- Closes the outer face of a hollow cross brace between two landing-gear struts of a greenhouse drone.
- The brace's face is flat, 139 x 28 mm. Datum: its centre, x along the length.
- Two pockets open in that face, each 34 x 22 mm, centred at x = ±22.
- M3 bolts pass through the brace at x = ±44; a 2.9 mm tapping screw enters it at x = 0.
- On one of the two legs, a holder for a discharge wick lies on the plate at the x = -44 bolt and hooks round the end, 0.4 mm beyond the face. The plate may not stand out past the face.
- It carries the clamping force of the bolts; the struts and brace take the landing loads.
- Wet soil, spray drift and humid air.
- 10 a year.

This is a lid that also serves as a washer for the bolts. Phenolic laminate suits it: it is stiff, stands damp and spray, and does not creep under a bolt head as a soft plastic would. I rout it from 2.5 mm sheet.

The outline repeats the brace's face, 139 x 28 mm, with 3 mm corners. It covers both pockets with 3 mm to spare above and below, and leaves the wick holder's hook free at the end.

Three 3.4 mm holes lie in line at -44, 0 and 44 mm. The outer ones take the M3 bolts, over solid brace outside the pockets. The middle one takes the tapping screw, which holds the plate while the bolts are out. The plate is symmetrical, so it fits either leg and either way round.

The model, in build123d:

```python
"""Brace plate."""

from build123d import *

PLATE_T = 2.5
M3_CLEAR = 3.4
BRACE_L = 139
BRACE_H = 28
BRACE_BOLTS = [(-44, 0), (44, 0)]  # beside the struts, which stay whole where they bend most
UP = (Align.CENTER, Align.CENTER, Align.MIN)
CUT = Mode.SUBTRACT


def pegs(d, spots, z0, z1, mode=Mode.ADD):
    with Locations(*[(x, y, z0) for x, y in spots]):
        Cylinder(d / 2, z1 - z0, align=UP, mode=mode)


def holes(d, spots, z0=0, z1=PLATE_T):
    pegs(d, spots, z0, z1, CUT)


def brick(size, at=(0, 0, 0), r=0, mode=Mode.ADD):
    """A block that stands on at, its upright edges rounded by r."""
    with BuildSketch(Plane.XY, mode=Mode.PRIVATE) as plan:
        RectangleRounded(size[0], size[1], r) if r else Rectangle(size[0], size[1])
    with Locations(at):
        add(Solid.extrude(plan.face(), (0, 0, size[2])), mode=mode)


with BuildPart() as plate:
    brick((BRACE_L, BRACE_H, PLATE_T), r=3)
    holes(M3_CLEAR, BRACE_BOLTS + [(0, 0)])

result = plate.part
```
